- Two a year, one for each end of an underwater robot's clear acrylic hull tube. It joins the tube to a removable cap.
- Datum: the cap's face, z toward the tube; angles from x, y up.
- Tube: outside 250 mm, end face at z = 20. Its bore is 238 mm to a depth of 22 mm, with a lead-in over the first 3.5 mm.
- Cap: plain face, 189.8 mm spigot 5 mm long, eight M5 screws on a 236 mm circle from 22.5°, entering 9 mm; one 4 mm dowel, 12 mm long, at 101° on the same circle, stands 5 mm into it and sets its angle.
- Four 6 mm tie rods, tapped M4, on the diagonals at radius 103.
- Two rails with 6 mm pins, 6 mm long, at radius 101, 33° either side of the bottom. They need 0.8 mm of end play.
- An electronics rack of 189.2 mm slides through.
- Water at 10 m presses cap, ring and tube together with 4.9 kN.

Two joints must stay tight here: one to a plastic tube that grows and shrinks, one to a cap that is often opened.

The tube gets two radial O-rings of 4 mm cord, squeezed 20%, which seal even if the tube shifts. Their grooves start 4 mm inside the tube's end, just past its lead-in. The spigot is 237.6 mm, with 0.4 mm of play for the acrylic. The cap gets a 3 mm face seal at 223 mm mean diameter, inside its screws.

A 20 mm flange takes the cap's blind threads: with core and drill point they end 15.2 mm down. The rods' screws sink 25 mm from the cap's side, inside the face seal, so they stay dry.

The bore is 190 mm for the rack. Thick aluminium tube wastes less than bar. It is turned, so that seal seats and bore run true, then milled. The rod and rail holes are symmetrical, so one ring serves both ends.

CAD program (CadQuery, mm):

```python
"""End ring. z = 0 is the face that takes a cap; the spigot stands in the tube."""

from math import cos, radians, sin
import cadquery as cq

HULL_D = 250
HULL_R = HULL_D / 2
FLANGE_T = 20
SPIGOT_L = 20
RING_L = FLANGE_T + SPIGOT_L
LAND_D = 238
RING_BORE = 190
SLIP, PLASTIC_SLIP = 0.2, 0.4  # play on the diameter in metal, and in plastics that shrink in cold water
LEAD = 1  # lead-in chamfer of the large pieces
EDGE = 0.4  # broken edges at the seams
SEAL_DEPTH = 3.2
SEAL_W = 5.3
SEAL_AT = (24, 32)
FACE_DEPTH = 2.4
FACE_W = 4
RING_SEAL_D = 223
CAP_BOLTS = 8
CAP_BOLT_R = 118
DOWEL_D = 4
DOWEL_ANGLE = 101
ROD_D, ROD_R = 6, 103
ROD_SEAT = 3
ROD_SINK = 25
RAIL_D, RAIL_ANGLE = 12, 33  # two rails carry the rack from ring to ring, level with their bores; the angle counts from the bottom
RAIL_PIN_D, RAIL_PIN_L, RAIL_FLOAT = 6, 6, 0.8
RAIL_R = (RING_BORE + RAIL_D) / 2
DIAGONALS = (135, 45, 225, 315)  # where the tie rods lie, in degrees from x
METRIC = {3: (0.5, 3.4, 5.5, 2.5), 4: (0.7, 4.5, 7, 3), 5: (0.8, 5.5, 8.5, 4), 6: (1, 6.6, 10, 5), 8: (1.25, 9, 13, 6)}


def polar(r, angle):
    return r * cos(radians(angle)), r * sin(radians(angle))


def turned(points):
    """A turned piece from its section, as (radius, z)."""
    return cq.Workplane("XZ").polyline(points).close().revolve(360, (0, 0), (0, 1))


def groove(floor_r, top_r, z, width):
    return turned([(floor_r, z), (top_r, z), (top_r, z + width), (floor_r, z + width)])


def drilled_depth(d, depth):
    """How deep the core hole of a blind thread goes at full diameter."""
    return depth + 3 * METRIC[d][0]


def tapped(d, depth):
    """A blind tapped hole up from z = 0, with its core hole and drill point."""
    core, deep = (d - METRIC[d][0]) / 2, drilled_depth(d, depth)
    return turned([(0, 0), (d / 2, 0), (d / 2, depth), (core, depth), (core, deep), (0, deep + 0.6 * core)])


def ring_of(count, r, start=0):
    return [polar(r, start + k * 360 / count) for k in range(count)]


CAP_HOLES = ring_of(CAP_BOLTS, CAP_BOLT_R, 180 / CAP_BOLTS)
ROD_HOLES = [polar(ROD_R, a) for a in DIAGONALS]
RAIL_HOLES = [polar(RAIL_R, side * RAIL_ANGLE - 90) for side in (-1, 1)]
DOWEL_HOLE = polar(CAP_BOLT_R, DOWEL_ANGLE)
M5_DEPTH = 11.5
SPIGOT_R = (LAND_D - PLASTIC_SLIP) / 2
SEAL_FLOOR_R = LAND_D / 2 - SEAL_DEPTH
RING_OUTSIDE = [(HULL_R - EDGE, 0), (HULL_R, EDGE), (HULL_R, FLANGE_T - EDGE), (HULL_R - EDGE, FLANGE_T),
                (SPIGOT_R, FLANGE_T), (SPIGOT_R, RING_L - LEAD), (SPIGOT_R - LEAD, RING_L)]
RING_INSIDE = [(RING_BORE / 2 + LEAD, 0), (RING_BORE / 2, LEAD), (RING_BORE / 2, RING_L - LEAD), (RING_BORE / 2 + LEAD, RING_L)]
ROD_SINK_D, DOWEL_DEPTH = 9.5, 8.5

ring = turned(RING_OUTSIDE + RING_INSIDE[::-1])
for z in SEAL_AT:
    ring = ring.cut(groove(SEAL_FLOOR_R, HULL_R, z, SEAL_W))
ring = ring.cut(groove((RING_SEAL_D - FACE_W) / 2, (RING_SEAL_D + FACE_W) / 2, 0, FACE_DEPTH))

cap_thread = tapped(5, M5_DEPTH).val()
ring = ring.cut(cq.Workplane("XY").pushPoints(CAP_HOLES).eachpoint(lambda loc: cap_thread.moved(loc)))

ring = (
    ring.copyWorkplane(cq.Workplane("XY"))
    .pushPoints(ROD_HOLES).circle(ROD_SINK_D / 2).cutBlind(ROD_SINK)
    .pushPoints(ROD_HOLES).circle(METRIC[4][1] / 2).cutBlind(RING_L)
    .pushPoints([DOWEL_HOLE]).circle(DOWEL_D / 2).cutBlind(DOWEL_DEPTH - 0.5)
    .pushPoints([DOWEL_HOLE]).circle(DOWEL_D / 2 - 0.1).cutBlind(DOWEL_DEPTH)
)
ring = (
    ring.copyWorkplane(cq.Workplane("XY", origin=(0, 0, RING_L)))
    .pushPoints(ROD_HOLES).circle((ROD_D + SLIP) / 2).cutBlind(-ROD_SEAT)
    .pushPoints(RAIL_HOLES).circle((RAIL_PIN_D + SLIP) / 2).cutBlind(-(RAIL_PIN_L + RAIL_FLOAT))
)

result = ring
```
